- Lifts a lidar above a rover's deck so that it sees over the electronics box ahead of it.
- Datum: the deck's top, on the mast's axis. The box's front edge is 705 mm ahead and 245 mm up, and runs 595 mm across, centred on the mast.
- The lidar sits on an 8 mm plate on the mast's top, and its beams leave 39 mm above that plate. The lowest one points 15° down.
- The plate is held by one central M8 screw, and two 8 mm pins 32 mm apart keep it from turning.
- Below, an M8 screw comes up through a deck beam on the axis. The deck is built from 40 mm profile with 8 mm slots and its standard corner brackets.
- The mast may be 650 mm tall at most.
- Someone may grab the top and pull sideways with 200 N.
- Two a year. Users will want to add small items to it.

The lidar looks all round, so the corners of the box's front edge count: they are √(705² + 297.5²) = 765 mm away. The lowest beam drops 765 x tan 15° = 205 mm by there, so it must start at least 450 mm above the deck. Less 47 mm for plate and lidar, the mast needs 403 mm. At 480 mm it clears the corners by 77 mm and stays far below the height limit.

I take the deck's own 40 x 40 mm slotted profile. The standard brackets fit its foot, the plate's pins drop into opposite slots, and users can clamp things anywhere along it. A round tube would need a welded foot and special clamps.

A pull of 200 N gives 96 N m at the foot. The profile's outer lips alone have about 3,800 mm³, so stress stays near 25 MPa and the profile itself bends less than 2 mm.

Making it is a square saw cut at each end and an M8 thread, 24 mm deep, in the core at both. The anodised bar comes that way from stock.

The part in FreeCAD (millimetres):

```python
"""Lidar mast."""

import FreeCAD as App
import Part
from FreeCAD import Vector

CELL, SLOT_W, LIP, SLOT_DEEP, CORE, PROFILE_R, CORE_THREAD = 40, 8, 4.5, 12.2, 6.8, 4, 24
LIDAR_MAST_H = 480


def mirrored(half):
    """A whole outline from its right half."""
    return [*half, *[(-x, y) for x, y in reversed(half)]]


def outline(points):
    """A face through corners (x, y)."""
    corners = [Vector(x, y, 0) for x, y in points]
    return Part.Face(Part.makePolygon([*corners, corners[0]]))


def profile_corners():
    """Outline and hollows of the slotted profile, without its core."""
    half, floor = CELL / 2, CELL / 2 - SLOT_DEEP
    slot = mirrored([(SLOT_W / 2, half), (SLOT_W / 2, half - LIP), (10, half - LIP), (10, 12.5), (4.5, floor)])
    side = [*[(y, -x) for x, y in slot], (half, half), *slot, (-half, half)]
    hollows = [[(a * x, b * y) for x, y in ((13, 13), (17.5, 13), (17.5, 16), (16, 17.5), (13, 17.5))] for a in (-1, 1) for b in (-1, 1)]
    return [*side, *[(-x, -y) for x, y in side]], hollows


def profile(length):
    rim, hollows = profile_corners()
    along = Vector(0, 0, length)
    body = outline(rim).extrude(along)
    corners = [
        e for e in body.Edges
        if abs(abs(e.CenterOfMass.x) - CELL / 2) < 1e-4
        and abs(abs(e.CenterOfMass.y) - CELL / 2) < 1e-4
    ]
    body = body.makeFillet(PROFILE_R, corners)
    for hollow in hollows:
        body = body.cut(outline(hollow).extrude(along))
    return body.cut(Part.makeCylinder(CORE / 2, length))


def tapped_cores(body, *ends):
    """M8 in the cores, at the end z = 0 or the far one."""
    for z in ends:
        body = body.cut(Part.makeCylinder(8 / 2, CORE_THREAD, Vector(0, 0, z), Vector(0, 0, -1 if z else 1)))
    return body


mast = profile(LIDAR_MAST_H)
mast = tapped_cores(mast, 0, LIDAR_MAST_H)

result = mast
Part.show(result)
```
